- It holds the motor, three gear pins and the crankshaft under the deck of a walking robot.
- Datum: the motor's axis, at its mounting face. The axis runs fore and aft; distances are to the rear and up.
- Motor: a 6 mm boss, and M2 threads 8.5 mm to each side. Its pinion, 5.9 mm over the tips, is already on and must pass through.
- Gear pins, 2 mm, crosswise: 11.9, 22.5 and 33.1 mm back, at axis height.
- Crankshaft journals, 5 mm, crosswise: 44 mm back, 4 mm up.
- Gears and spacers need 24.2 mm between the supports, and access from above or below.
- Deck underside: 14.5 mm up, with M3 holes 24 and 34 mm back, 20.5 mm to each side.
- A cable tie must hold three leads near the rear end.
- A hand on the robot puts up to 89 N on one journal.
- 20,000 a year.

The gears' centre distances matter most. I stamp the frame from one strip of 0.91 mm galvanised steel and pierce all the bearing holes at one station while it is flat, so the bends cannot shift one against another along a wall.

It folds into a channel 26 mm wide outside, which gives the 24.2 mm inside. The closed end is the motor's seat, with a 6.1 mm hole that centres the boss and lets the pinion through. Top and bottom stay open for the gears.

Pins sit in 2.1 mm holes and the journals in 5.2 mm holes. The worst 89 N on a journal is about 20 MPa on 5 × 0.91 mm.

Part of each wall rises to the deck and folds outward as a flange with two 3.2 mm holes. Slots of 3.5 × 2 mm near the rear take the tie; both walls are pierced alike. Free corners are rounded to 2 mm, and tumbling removes the burrs.

CAD program (build123d, mm):

```python
"""Gear frame. Its origin lies on the motor's axis, in the face that the motor seats on; X is up, the walls run along Z."""

import math
from build123d import *

PLY = 3
DECK_TOP = 50
DECK_UNDER = DECK_TOP - PLY
M3_HOLE = 3.2
M2_HOLE = 2.2
CRANK = (-1.5, 36.5)
STEEL_T, BEND_R = 0.91, 0.8
FRAME_W, FRAME_TOP, FRAME_BOTTOM, FRAME_REAR, FRAME_R = 26, 44.5, 26.5, -16, 2
FLANGE_XS, FLANGE_Y, FLANGE_RIM = (8.5, 18.5), 20.5, 4.5
MODULE = 0.5
PINION_Z = 10
WHEEL_Z = 32
OUTPUT_Z = 36
CENTRES, LAST_CENTRES = (MODULE * (PINION_Z + teeth) / 2 + 0.1 for teeth in (WHEEL_Z, OUTPUT_Z))
MOTOR_X, MOTOR_Z = 42.5, 32.5  # the motor's face, and the height of its axis and of the gear pins
THIRD_X = CRANK[0] + math.sqrt(LAST_CENTRES**2 - (CRANK[1] - MOTOR_Z) ** 2)
SECOND_X, CROWN_X = THIRD_X + CENTRES, THIRD_X + 2 * CENTRES
PIN_XS = [CROWN_X, SECOND_X, THIRD_X]
PIN_HOLE = 2.1
JOURNAL_HOLE = 5.2
MOTOR_BOSS_D = 6
MOTOR_SCREW = 8.5
MOTOR_HOLE = MOTOR_BOSS_D + 0.1
TIE_W = 2.5
TIE_T = 1
FRAME_TIE_X, TIE_SLOT_W, TIE_SLOT_H, TIE_BRIDGE = -12.5, TIE_W + 1, TIE_T + 1, 3
SIDES = RIGHT, LEFT = -1, 1
FLANGE_HOLES = [(x, s * FLANGE_Y) for x in FLANGE_XS for s in SIDES]


def bent_section(plane, corners, thickness):
    """The section of a strip whose middle runs through these corners."""
    with BuildSketch(plane) as section:
        with BuildLine():
            FilletPolyline(*corners, radius=BEND_R + thickness / 2)
        trace(line_width=thickness)
    return section.sketch


wall, depth = (FRAME_W - STEEL_T) / 2, MOTOR_X - FRAME_REAR
bottom, top, roof = FRAME_BOTTOM - MOTOR_Z, FRAME_TOP - MOTOR_Z, DECK_UNDER - MOTOR_Z - STEEL_T / 2
with BuildPart() as frame:
    channel = [(-wall, depth), (-wall, STEEL_T / 2), (wall, STEEL_T / 2), (wall, depth)]
    extrude(bent_section(Plane.YZ.offset(bottom), channel, STEEL_T), top - bottom, dir=(1, 0, 0))
    fillet(frame.edges().filter_by(Axis.Y).group_by(Axis.Z)[-1], FRAME_R)
    for s in SIDES:
        angle = [(top, s * wall), (roof, s * wall), (roof, s * (FLANGE_Y + FLANGE_RIM))]
        start = Plane.XY.offset(MOTOR_X - FLANGE_XS[1] - FLANGE_RIM)
        extrude(bent_section(start, angle, STEEL_T), FLANGE_XS[1] - FLANGE_XS[0] + 2 * FLANGE_RIM, dir=(0, 0, 1))
    tips = frame.edges().filter_by(Axis.X).group_by(Axis.Y)
    fillet(tips[0] + tips[-1], FRAME_R)
    Hole(MOTOR_HOLE / 2)
    with Locations((0, -MOTOR_SCREW), (0, MOTOR_SCREW)):
        Hole(M2_HOLE / 2)
    with BuildSketch(Plane.XZ):
        with Locations(*[(0, MOTOR_X - x) for x in PIN_XS]):
            Circle(PIN_HOLE / 2)
        with Locations((CRANK[1] - MOTOR_Z, MOTOR_X - CRANK[0])):
            Circle(JOURNAL_HOLE / 2)
    extrude(amount=FRAME_W, both=True, mode=Mode.SUBTRACT)
    with BuildSketch(Plane.XZ):  # for the cable tie; both walls are pierced alike
        with Locations((top - TIE_BRIDGE - TIE_SLOT_H / 2, MOTOR_X - FRAME_TIE_X)):
            RectangleRounded(TIE_SLOT_H, TIE_SLOT_W, TIE_T / 2)
    extrude(amount=FRAME_W, both=True, mode=Mode.SUBTRACT)
    with BuildSketch(Plane.YZ.offset(roof)):
        with Locations(*[(y, MOTOR_X - x) for x, y in FLANGE_HOLES]):
            Circle(M3_HOLE / 2)
    extrude(amount=STEEL_T, both=True, mode=Mode.SUBTRACT)

result = frame.part
```
